An encoder body rides on its motor's shaft on bearings of its own. It must not turn with the shaft, yet has to follow it lengthwise as the motor warms up.

- Fixed side: two posts with M3 threads on a 71 mm circle, at 0° and 180°.
- Encoder body: 58 mm across, with two M3 threads in its front face on a 38 mm circle, at 90° and 270°.
- When cold, the posts meet the part's front face and the body its rear face, with no lengthwise offset to bridge.
- Lengthwise travel: about 0.3 mm, with little force on the small bearings.
- Turning: as stiff as possible, since any twist reads as a position error.
- Up to about 116 °C.
- Needed: 3,000 a year.

A thin flat ring does both jobs: it bends easily out of its plane and hardly at all within it. I cut it by laser from 0.3 mm hard 301 strip, which springs back and needs no forming.

The ring is 61 mm inside and 68 outside, so it passes 1.5 mm clear of the 58 mm body. Two ears reach out to the posts and two tongues reach in to the body's screws, a quarter turn away, which leaves four free arcs about 45 mm long.

Each arc is a strip 3.5 mm wide and 0.3 thick. In bending it is (3.5 / 0.3)² = 136 times as stiff across its width as through its thickness. As four beams of that length the arcs push back with roughly 0.8 N/mm, so 0.3 mm of travel costs the bearings well under 1 N.

The screw holes are 3.4 mm.

The part in build123d (millimetres):

```python
"""Spring plate. A thin ring, fast to the bracket at two ears and to the encoder at two tongues: stiff in turning, soft along the shaft."""

from build123d import *

CLEAR = {2.5: 2.7, 3: 3.4, 4: 4.5, 5: 5.5, 6: 6.6}
POST_PCD = 71
FLEX_T, FLEX_ID, FLEX_OD, FLEX_TAB_R, FLEX_PCD = 0.3, 61, 68, 3.7, 38  # spring plate

tongue = (FLEX_ID - FLEX_PCD) / 2
with BuildPart() as plate:
    with BuildSketch() as flat:
        Circle(FLEX_OD / 2)
        with PolarLocations(POST_PCD / 2, 2):
            Circle(FLEX_TAB_R)
        Circle(FLEX_ID / 2, mode=Mode.SUBTRACT)
        with PolarLocations((FLEX_PCD + tongue) / 2 - 1, 2, 90):
            SlotCenterToCenter(tongue - 2, 2 * FLEX_TAB_R)
        with PolarLocations(POST_PCD / 2, 2), Locations((0, 0)):
            Circle(CLEAR[3] / 2, mode=Mode.SUBTRACT)
        with PolarLocations(FLEX_PCD / 2, 2, 90):
            Circle(CLEAR[3] / 2, mode=Mode.SUBTRACT)
    extrude(amount=FLEX_T)

result = plate.part
```
